The pusher propeller of a small drone needs a rounded cover over its hub and nut, to smooth the air that leaves there.

Datum: the hub's outer face, on the shaft's axis.
- A propeller nut stands on that face. Its flange is 12 mm across, then comes a hexagon of 10 across flats, then a round neck of 9 mm that ends 16 out. The neck is threaded M3, 7 deep, from its end.
- Behind the face lies the hub, 14 mm across and 10 thick, with two opposite blades. At 18 mm from the axis each blade spans about 13 mm round the circle.

It turns at up to 9,500 rpm and must run true, or it shakes the camera. It must not slip on the nut. It comes off whenever the propeller is changed. Make 60 a year.

Running true comes first. Inside the dome is a boss with a 9.3 mm socket, 2 mm deep, which sits over the neck and centres the spinner. One M3 screw holds it, with its head sunk in a 6.3 mm recess and 1.5 mm of material beneath. An M3 x 6 then reaches 4.5 mm into the thread.

The screw doesn't have to drive it. A skirt reaches 8 mm back past the hub's face, with a 16 mm notch round each blade. The blades' roots turn the spinner by the edges of these notches, with 2 to 3 mm of play in all.

The dome is half an ellipse, 36 mm across and 20 high, enough to cover nut and screw. A wall of 1 mm keeps it light, so that small errors shake little.

PA12 powder printing makes socket, dome and notches in one piece. It is printed standing on its axis, so that the layers are rings and it comes out round.

CAD program (build123d, mm):

```python
"""Spinner. Origin: the propeller hub's outer face, with z outward. The skirt is notched round the blades' roots, which drive it."""

from build123d import *

NUT_TOP_D = 9
PUSHER_NUT_H = 16
SPINNER_D, SPINNER_H, SPINNER_SKIRT = 36, 20, 8
M3_HOLE = 3.4
HEAD_HOLE = 6.3
BOTTOM = (Align.CENTER, Align.CENTER, Align.MIN)
CUT, CLIP = Mode.SUBTRACT, Mode.INTERSECT

with BuildPart() as spinner:
    for wall, mode in ((0, Mode.ADD), (1, CUT)):
        with BuildSketch(Plane.XZ):
            Ellipse(SPINNER_D / 2 - wall, SPINNER_H - wall)
            Rectangle(SPINNER_D, 2 * SPINNER_H, align=Align.MIN, mode=CLIP)
            Rectangle(SPINNER_D / 2 - wall, SPINNER_SKIRT, align=(Align.MIN, Align.MAX))
        revolve(mode=mode)
    with Locations((0, 0, PUSHER_NUT_H - 2)):
        Cylinder(NUT_TOP_D / 2 + 1.4, SPINNER_H - PUSHER_NUT_H + 0.4, align=BOTTOM)
        Cylinder(NUT_TOP_D / 2 + 0.15, 2, align=BOTTOM, mode=CUT)
    with Locations((0, 0, SPINNER_H)):
        CounterBoreHole(M3_HOLE / 2, HEAD_HOLE / 2, SPINNER_H - PUSHER_NUT_H - 1.5)
    with BuildSketch(Plane.YZ), Locations((0, -SPINNER_SKIRT)):
        RectangleRounded(16, 2 * SPINNER_SKIRT + 2, 4)
    extrude(amount=SPINNER_D, both=True, mode=CUT)

result = spinner.part
```
